The cast shoulder of a robot arm is open on top, so that fitters can reach the drive, its circuit board and the screws below. This part closes the opening and continues the casting's smooth skin, rising about 130 mm above the rim. The rim is a flat oval, about 270 mm long and 190 mm wide, with eight M3 threads; from its datum they lie at (-125, ±35), (-50, ±82.5), (37, ±87.5) and (119, ±36) mm. A foam gasket 1.5 mm thick lies on the rim and seals best at 1 mm. People lean on the arm, the air is dusty, and live electronics sit underneath. The casting is painted white. We make 200 arms a year and expect to do so for years.

A deep dome with a free-form skin can't be folded, and milling it would waste most of a block. The same shape is needed 200 times a year for years, so a mould pays. PC-ABS is tough enough to lean on, takes the same paint as the casting, and comes in a V0 grade for use over electronics.

The wall is 3 mm, and 2 mm round the screw scoops. The screws sit low, their heads bearing 3 mm above the rim, in drafted scoops 6.5 mm wide. Each scoop runs out through the skin, because a closed one would leave a thin fin of plastic in front of the screw head.

Round each screw a 5.4 mm collar reaches down through the gasket to the rim. It stops the foam at 1 mm, as long as the screw gets no more than 0.3 N m beyond the drag of its thread. That presses the collar's 13 mm² with about 500 N, or nearly 40 MPa; PC-ABS yields at about 50 MPa, so a screw turned much harder crushes the collar. A small foot at the widest point, 12 mm long, also stands on the rim, and the mould is gated there. The skin ends on an upright edge 0.6 mm high, since a feathered edge would neither fill nor hold paint.

The part in build123d (millimetres):

```python
"""Shoulder cover."""

import math
from functools import cache
from typing import NamedTuple
from build123d import *

J2_D = 180
CLEAR = {3: 3.4, 4: 4.5, 5: 5.5, 6: 6.6, 8: 9}
SHOULDER_ROWS = (
    (-86, -100, 86, -100, 86), (-86, -96, 87, -81, 86), (-87, -93, 100, -47, 88), (-88, -91, 120, 6, 91),
    (-90, -90, 125, 72, 93), (-92, -89, 111, 126, 95), (-95, -89, 62, 150, 95), (-100, -89, -7, 151, 94),
    (-108, -89, -71, 149, 93), (-118, -89, -107, 133, 91), (-130, -90, -121, 96, 90), (-140, -90, -140, 90, 90))
COVER_WALL = 3
DRAFT = 1.2  # degrees, from the parting of the sand mould


class Lid(NamedTuple):
    """A cover's parting: through (x, z), facing `lean` degrees from +z toward +x. Screws are mirrored about y = 0."""
    rows: tuple
    x: float
    z: float
    lean: float
    screws: tuple

    @property
    def plane(self):
        return Plane(Pos(self.x, 0, self.z) * Rot(0, self.lean, 0))

    @property
    def spots(self):
        return sorted({(u, side * y) for u, y in self.screws for side in (1, -1)}, key=lambda p: math.atan2(p[1], p[0]))


SHOULDER_LID = Lid(SHOULDER_ROWS, 0, 40, 40, ((-125, 35), (-50, 82.5), (37, 87.5), (119, 36)))
GASKET_SET = 1
COLLAR_D = 5.4  # a cover stands on the rim round each screw, which limits the squeeze
GATE_W, GATE_LAP = 12, 2  # one more foot on the rim; the cover is gated there
COVER_SEAT = 3  # screw heads above the parting
COVER_LAND = 0.6  # a cover's skin ends on an upright edge this high
SCOOP_D, SCOOP_BOSS_D, SCOOP_RUN = 6.5, 10.5, 10
COVER_DRAFT = 0.7  # degrees
UP = (Align.CENTER, Align.CENTER, Align.MIN)


def above(z):
    return Plane.XY.offset(z)


def behind(plane):
    return Plane(plane.origin, plane.x_dir, -plane.z_dir)


def below(z):
    return behind(above(z))


def eased(rows):
    """Close sections on the cubic B-spline that the rows guide; it starts and ends on a row."""
    steps = 4 if len(rows) > 15 else 3
    rows = [[2 * a - b for a, b in zip(*rows[:2])], *rows, [2 * b - a for a, b in zip(*rows[-2:])]]
    out = []
    for k in range(len(rows) - 3):
        for t in (i / steps for i in range(steps)):
            shares = ((1 - t) ** 3, 3 * t**3 - 6 * t**2 + 4, -3 * t**3 + 3 * t**2 + 3 * t + 1, t**3)
            out.append([sum(s * v for s, v in zip(shares, column)) / 6 for column in zip(*rows[k:k + 4])])
    return [*out, rows[-2]]


def on_barrel(point):
    """Over the drive's reducer the shoulder is nowhere slimmer than at its seam with the upper arm, J2_D across."""
    swell = max(J2_D / 2 / math.hypot(point.Y, point.Z), 1) if point.X < 0 else 1
    return Vector(point.X, point.Y * swell, point.Z * swell)


@cache
def skin(rows, wall=0, count=12):
    """The smooth body of a link or, with a wall, the room inside it."""
    turns = [k * math.pi / count for k in range(2 * count)]
    net = [[Vector(xi + (xo - xi) * (1 + math.cos(t)) / 2, half * math.sin(t), zi + (zo - zi) * (1 + math.cos(t)) / 2) for t in turns]
           for xi, zi, xo, zo, half in eased(rows)]
    if rows == SHOULDER_ROWS:
        net = [[on_barrel(point) for point in ring] for ring in net]
    sections = []
    for i, ring in enumerate(net):
        middle, points = (ring[0] + ring[count]) / 2, []
        for k, point in enumerate(ring):
            inward = (middle - point).normalized()
            if 0 < i < len(net) - 1:
                normal = (net[i + 1][k] - net[i - 1][k]).cross(ring[(k + 1) % len(ring)] - ring[k - 1]).normalized()
                inward = normal * math.copysign(1, normal.dot(inward))
            points.append(point + inward * wall)
        lean = (points[0] - points[count]).normalized() * math.radians(DRAFT)
        step = points[count // 2].Y * math.pi / count
        sections.append(Wire([
            Edge.make_spline(half, [(Vector(0, way, 0) - lean) * side * step for way in (1, -1)], parameters=list(range(count + 1)), scale=False)
            for side, half in ((1, points[:count + 1]), (-1, points[count:] + points[:1]))]))
    return Solid.make_loft(sections)


@cache
def lid_edge(lid, count=48, height=0):
    """Points round the skin at a height over a cover's parting, anticlockwise in its plane, each with the way inward."""
    face = skin(lid.rows).split(lid.plane.offset(height), Keep.TOP).faces().filter_by(GeomType.PLANE)[0]
    edge = lid.plane.to_local_coords(face).outer_wire()
    points = sorted((edge @ (k / count) for k in range(count)), key=lambda p: math.atan2(p.Y, p.X))
    return [(Vector(p.X, p.Y), Vector(0, 0, 1).cross(points[(k + 1) % count] - points[k - 1]).normalized()) for k, p in enumerate(points)]


def lid_outline(lid, inset, height=0):
    with BuildSketch() as outline:
        with BuildLine():
            Spline([point + inward * inset for point, inward in lid_edge(lid, height=height)], periodic=True)
        make_face()
    return outline.sketch


def scoop(d, z, length=150):
    """A drafted flute round a cover screw. It runs out through the skin along +x, so no fin stands before the screw's head."""
    with BuildPart() as flute:
        with BuildSketch(below(z + length)), Locations((SCOOP_RUN / 2, 0)):
            SlotCenterToCenter(SCOOP_RUN, d + 2 * length * math.tan(math.radians(COVER_DRAFT)))
        extrude(amount=length, taper=COVER_DRAFT)
    return flute.part


def scoop_places(lid):
    """Each looks at the nearest stretch of the cover's edge, in steps of 10 degrees."""
    edge = lid_outline(lid, 0).wire()
    ways = {spot: edge.closest_points(spot)[0] - spot for spot in lid.spots}
    return [Pos(spot) * Rot(0, 0, round(math.degrees(math.atan2(out.Y, out.X)), -1)) for spot, out in ways.items()]


def gate_place(lid):
    widest = max((point for point, _ in lid_edge(lid, 200, GASKET_SET)), key=lambda point: point.Y)
    return Pos(round(widest.X), round(widest.Y + 0.1, 1) - GATE_LAP / 2)


@cache
def cover_dome(lid):
    with BuildPart() as dome:
        add(lid.plane.to_local_coords(skin(lid.rows)))
        split(bisect_by=above(GASKET_SET + COVER_LAND))
        extrude(dome.faces().filter_by(GeomType.PLANE)[0], COVER_LAND)
        with Locations(gate_place(lid)):
            Box(GATE_W, GATE_LAP, GASKET_SET, align=UP)
        with Locations(*scoop_places(lid)):
            Cone(COLLAR_D / 2 - 0.05, COLLAR_D / 2, GASKET_SET, align=UP)
            add(scoop(SCOOP_D, COVER_SEAT), mode=Mode.SUBTRACT)
            Cylinder(CLEAR[3] / 2, COVER_SEAT, align=UP, mode=Mode.SUBTRACT)
    return dome.part


@cache
def cover_room(lid):
    with BuildPart() as room:
        add(lid.plane.to_local_coords(skin(lid.rows, COVER_WALL)))
        split(bisect_by=Plane.XY)
        with Locations(*scoop_places(lid)):
            add(scoop(SCOOP_BOSS_D, -1), mode=Mode.SUBTRACT)
    return room.part


lid = SHOULDER_LID

with BuildPart() as cover:
    add(cover_dome(lid))
    add(cover_room(lid), mode=Mode.SUBTRACT)

result = cover.part
```
